A drone's compass stands on a thin mast, clear of the power wiring. This part holds the mast upright on the hub and keeps it from turning. The datum is the mast's axis at the hub's top face; X is forward.

- Mast: a 4 mm rod with a flat 1.4 mm from its axis, facing forward, over its lowest 14 mm. Its end is 4 mm above the hub.
- Two M3 screws pass at X ±12 mm. They also clamp an arm below and must stay tight, so metal spacers, 5 mm across and 5 mm high, stand round them on the hub.
- Room: the hub's edge is 6 mm to one side. A deck begins 9 mm to the other side, 15 mm up.
- Load: 25 g at 112 mm height, at 3 g in any direction.
- 40 a year.

Since the spacers carry the screws' force, this part only has to hold a light mast. PA12 printed in powder is strong enough and makes the D-shaped socket directly.

The base is a rounded bar, 34 x 10 mm, that fits between the hub's edge and the deck. It is 5 mm thick, level with the spacers, which are bonded in 5.2 mm holes. The screws' heads, 5.5 mm across, overlap the rims of these holes by only 0.15 mm, so the bond is what holds the part down. If the load's 83 N mm tips the bar over its long edge, 5 mm from the screws, it pulls with 17 N on 157 mm² of adhesive, about 0.1 MPa.

A 9 mm boss rises 18 mm. Its socket is 14 mm deep, three and a half rod diameters, so the mast can't lean far in its adhesive gap. The flat in the socket sets the compass's heading. Its play is 0.05 mm with the rod centred, but 0.2 mm with the rod back in its adhesive gap, which would let the compass turn by almost 9°. So the rod is pressed forward, flat against flat, until the adhesive has set. A small cone at the mouth leads the rod in.

The 25 g load at 3 g gives 0.74 N x 112 mm = 83 N mm, about 1.2 MPa in the boss.

CAD program (CadQuery, mm):

```python
"""Mast foot. Two metal spacers in it take the squeeze of the clamp's screws."""

import math

import cadquery as cq

GLUE_GAP = 0.3
CLAMP_SCREW = 12
MAST_D = 4
MAST_FLAT = 1.4
MAST_FOOT_T = 5
MAST_BOSS = (9, 18)
MAST_SEAT = 14
SPACER_D = 5


def mast_seat():
    """The mast's flat keeps the compass pointing forward."""
    r = (MAST_D + GLUE_GAP) / 2
    x = MAST_FLAT + 0.05
    y = math.sqrt(r**2 - x**2)
    return (
        cq.Workplane("XY", origin=(0, 0, MAST_BOSS[1]))
        .moveTo(x, -y)
        .threePointArc((-r, 0), (x, y))
        .close()
        .extrude(-MAST_SEAT)
    )


lead_in = cq.Solid.makeCone(
    MAST_FLAT, MAST_D / 2 + 0.6, 1.2, pnt=cq.Vector(0, 0, MAST_BOSS[1] - 1.2)
)

foot = (
    cq.Workplane("XY")
    .slot2D(2 * CLAMP_SCREW + MAST_BOSS[0] + 1, MAST_BOSS[0] + 1)
    .extrude(MAST_FOOT_T)
    .union(cq.Workplane("XY").circle(MAST_BOSS[0] / 2).extrude(MAST_BOSS[1]))
    .faces("<Z")
    .workplane(origin=(0, 0, 0))
    .pushPoints([(-CLAMP_SCREW, 0), (CLAMP_SCREW, 0)])
    .hole(SPACER_D + 0.2)
    .cut(mast_seat())
    .cut(cq.Workplane(obj=lead_in))
)

result = foot
```
